Two parallel arms push a leg frame from below, and this part holds them together as one. Their inner faces are 132.8 mm apart, and each arm is a 6 mm aluminium plate. Thrust of 790 N enters each arm at its lower pivot and leaves through a tube 58.8 mm further outboard, so both arms want to twist, in opposite senses, about their own length. The bar has to take this moment at the motor's limit; in daily running it reaches about two thirds of it, once every few minutes. Indoor use, wiped with disinfectant; 200 a year.

The moment at each arm is 790 N × 58.8 mm = 46 N m. Since the two oppose each other, the bar sees the same bending over its whole length. A Ø14 waist, less the screw's thread in its end, has about 265 mm³ and so 175 MPa, and some 115 MPa in daily running. 6061-T6 yields at some 240 MPa or more, and steel would weigh nearly three times as much.

The full bending also passes the corners between waist and flanges. Left sharp, with the 0.3 mm or so of a tool's nose, they would raise the daily 115 MPa some 2.5 times, to about 290 MPa, and the bar could crack from fatigue. With a radius of 1.8 mm it rises only some 1.6 times, to about 185 MPa. Coming and going, that is 92 MPa about a mean of 92, as hard on the bar as 92 / (1 - 92 / 310) = 130 MPa to and fro, which 6061-T6 bears about a million times: at one push every three minutes, over five years day and night. The radius ends 8.8 mm from the centre, 0.2 mm short of the M3 threads, so it can hardly be larger.

A plain Ø14 end would rock on the arm. Flanges of Ø27 × 5 mm spread the moment: about a 13.5 mm lever, the screws must hold 46 / 0.0135 = 3.4 kN. An M5 thread in the centre, 12 mm deep, can do that. Two M3 threads in each flange, 10.5 mm from the centre, add clamping and stop the bar from turning. They fit between the waist's corner radius and the rim.

The bar is turned from stock: ends faced and tapped, then the waist plunged between chuck and centre, and its corners turned to their radius. The length over the flanges, 132.8 mm, sets the distance between the arms.

The model, in CadQuery:

```python
"""Tie bar."""

import math
import cadquery as cq

SIDE_Y = 65
BUSH_FLANGE_T = 1
ARM_PLAY = 0.4
ARM_Y = SIDE_Y + ARM_PLAY + BUSH_FLANGE_T
TIE_D, TIE_FLANGE, TIE_FLANGE_T, TIE_SCREWS = 14, 27, 5, 21
TIE_CORNER_R = 1.8  # between waist and flanges, against fatigue; it ends just short of the M3 threads
PITCH = {2: 0.4, 2.5: 0.45, 3: 0.5, 4: 0.7, 5: 0.8, 6: 1}


def tan(degrees):
    return math.tan(math.radians(degrees))


def drill_point(d):
    return d / 2 / tan(59)


def tapped(size, depth):
    """Blind, drilled three pitches past the thread."""
    core, floor = size - PITCH[size], depth + 3 * PITCH[size]
    return (
        cq.Workplane("XZ")
        .polyline([
            (0, 0),
            (size / 2, 0),
            (size / 2, -depth),
            (core / 2, -depth),
            (core / 2, -floor),
            (0, -floor - drill_point(core)),
        ])
        .close()
        .revolve(360, (0, 0), (0, 1))
    )


inner = ARM_Y - TIE_FLANGE_T
bar = (
    cq.Workplane("XZ")
    .moveTo(0, -ARM_Y)
    .lineTo(TIE_FLANGE / 2, -ARM_Y)
    .lineTo(TIE_FLANGE / 2, -inner)
    .lineTo(TIE_D / 2 + TIE_CORNER_R, -inner)
    .tangentArcPoint((TIE_D / 2, -inner + TIE_CORNER_R), relative=False)
    .lineTo(TIE_D / 2, inner - TIE_CORNER_R)
    .tangentArcPoint((TIE_D / 2 + TIE_CORNER_R, inner), relative=False)
    .lineTo(TIE_FLANGE / 2, inner)
    .lineTo(TIE_FLANGE / 2, ARM_Y)
    .lineTo(0, ARM_Y)
    .close()
    .revolve(360, (0, 0), (0, 1))
)

# screw holes through both flanges
bar = (
    bar.faces(">Z")
    .workplane(origin=(0, 0, ARM_Y))
    .pushPoints([(0, TIE_SCREWS / 2), (0, -TIE_SCREWS / 2)])
    .hole(3)
)

# a thread in each end
thread = tapped(5, 12).translate((0, 0, ARM_Y))
result = bar.cut(thread).cut(thread.mirror("XY"))
```
